A small robot needs grip on tabletops and smooth floors. Design the tyre for its driven wheels; the buyer fits it by hand, without glue.

- Rim: 53 mm diameter, 8 mm wide. A rib of 55 mm diameter, 2 mm wide with 0.3 mm sloped flanks, runs round its middle.
- Outside diameter: 60 mm nominal, up to 61 mm when fitted.
- It carries about 0.7 N and must pass 0.37 N of drive on a ramp without slipping.
- It must not creep round the rim or walk off sideways.
- 3,000 a year.

Drive over load is 0.37/0.7, so the tread needs a friction of about 0.53. Soft silicone on a clean, smooth floor should give that. It also stretches easily over the rib by hand.

The bore is moulded at 51.8 mm, 1.2 mm under the rim. That 2.3% of stretch makes it grip without glue. A matching groove takes the rib and stops it walking off. Sloped edges at the bore help it on.

The tread has 192 cross ribs, 0.4 mm deep and 6 mm long, between smooth shoulders rounded to 0.9 mm. Each rib tapers from 0.6 mm at its root to 0.5 mm at its tip.

It is pressed in a shut mould that parts in the middle of the tread. Moulded at 60 mm, it grows by up to 1 mm on the rim.

The part in FreeCAD (millimetres):

```python
"""Tyre. Bore and groove are moulded under the rim's size, so that the tyre grips."""

import math

import FreeCAD as App
import Part
from FreeCAD import Vector

WHEEL_D = 60
WHEEL_W = 8
RIM_D = 53
RIM_RIB_D, RIM_RIB_W, RIB_FLANK = 55, 2, 0.3  # keeps the tyre on
TYRE_STRETCH, TYRE_SHOULDER_R = 1.2, 0.9
TREAD_RIBS, TREAD_W, TREAD_DEPTH, TREAD_RIB_ROOT, TREAD_RIB_TIP = 192, 6, 0.4, 0.62, 0.5

# drawn as moulded: stretched on the rim, the tread grows by up to 1 across
mid, seat, carcass = WHEEL_W / 2, (RIM_D - TYRE_STRETCH) / 2, WHEEL_D / 2 - TREAD_DEPTH
groove, rib, lead_in = (RIM_RIB_D - TYRE_STRETCH) / 2, RIM_RIB_W / 2, TYRE_STRETCH / 2

shoulder = carcass - TYRE_SHOULDER_R
bulge = TYRE_SHOULDER_R * math.sqrt(0.5)
inside = Part.makePolygon([Vector(x, 0, z) for x, z in (
    (shoulder, WHEEL_W), (seat + lead_in, WHEEL_W), (seat, WHEEL_W - lead_in), (seat, mid + rib),
    (groove, mid + rib - RIB_FLANK), (groove, mid - rib + RIB_FLANK), (seat, mid - rib),
    (seat, lead_in), (seat + lead_in, 0), (shoulder, 0))])
lower = Part.Arc(Vector(shoulder, 0, 0),
                 Vector(shoulder + bulge, 0, TYRE_SHOULDER_R - bulge),
                 Vector(carcass, 0, TYRE_SHOULDER_R)).toShape()
outside = Part.LineSegment(Vector(carcass, 0, TYRE_SHOULDER_R),
                           Vector(carcass, 0, WHEEL_W - TYRE_SHOULDER_R)).toShape()
upper = Part.Arc(Vector(carcass, 0, WHEEL_W - TYRE_SHOULDER_R),
                 Vector(shoulder + bulge, 0, WHEEL_W - TYRE_SHOULDER_R + bulge),
                 Vector(shoulder, 0, WHEEL_W)).toShape()
section = Part.Face(Part.Wire(inside.Edges + [lower, outside, upper]))
tyre = section.revolve(Vector(0, 0, 0), Vector(0, 0, 1), 360)

tip = WHEEL_D / 2
root = tip - TREAD_DEPTH - 0.1
bottom = mid - TREAD_W / 2
tread_rib = Part.Face(Part.makePolygon([
    Vector(tip, -TREAD_RIB_TIP / 2, bottom),
    Vector(tip, TREAD_RIB_TIP / 2, bottom),
    Vector(root, TREAD_RIB_ROOT / 2, bottom),
    Vector(root, -TREAD_RIB_ROOT / 2, bottom),
    Vector(tip, -TREAD_RIB_TIP / 2, bottom),
])).extrude(Vector(0, 0, TREAD_W))
tread = [tread_rib.rotated(Vector(0, 0, 0), Vector(0, 0, 1), i * 360 / TREAD_RIBS)
         for i in range(TREAD_RIBS)]

result = tyre.multiFuse(tread).removeSplitter()
Part.show(result)
```
